Our magnet gripper hangs from a square steel beam, 200 mm wide, and its ends sometimes bump the edge of a plate stack. I want a shield under each end. Datum: the beam's underside, its middle line, and its end face.

The magnets hang on screwed-on sleeves. Their flanges and screw heads stand 18 mm below the underside, starting 71 mm in from the end face; the sleeves reach 50 mm down, from 98 mm in. The magnet plates start 50 mm in and rise to 52 mm below the underside when the magnets land. At one end only, a control box on one flank begins 35 mm in, sticks out 44 mm sideways and hangs 38 mm below the underside. Shield the strip from 45 mm on one side of the middle line to 120 mm on the box's side, at least 25 mm down; at the other end, the same strip turned half round with the beam. Do not go lower than 50 mm, and do not stand out past the end face. Allow for a 500 N bump along the beam at the lower edge. One design should serve both ends; that makes 200 a year.

One leg to fix and one leg to hang: plain steel angle does the job. I use 30 × 30 × 3 mm in S235, sawn to 184 mm, tumbled, welded to the beam and painted with it.

The flat leg lies against the underside, and the hanging leg is flush with the end face. It reaches 30 mm down, past the flanges and screw heads at 18 mm and clear of the 50 mm limit. The sleeves, the magnets and the lowest 8 mm of the control box hang lower: a plate edge that passes under the guard can still hit them. The flat leg ends 30 mm in, before the control box begins.

The piece sits 40 mm off the middle line, so it covers 52 mm on one side and 132 mm on the other, where it stands out in front of the box. Turned round, the same piece fits the other end, with its long side on the flank away from the box.

A 500 N bump, spread along the lower edge, bends the leg over 27 mm: 13,500 / (184 × 3² / 6) = 49 MPa, well below yield.

The model, in build123d:

```python
"""Guard, drawn upside down: Z runs down from the beam's underside, and Y inward from its end face.

X = 0 is the middle of the piece, which sits 40 mm off the beam's middle line.
"""

import functools
from build123d import *

GUARD = (30, 3, 184)


@functools.cache
def make_guard():
    leg, wall, length = GUARD
    with BuildPart() as guard:
        with BuildSketch(Plane.YZ):
            Polygon((0, 0), (leg, 0), (leg, wall), (wall, wall), (wall, leg), (0, leg), align=None)
        extrude(amount=length / 2, both=True)
    return guard.part


result = make_guard()
```
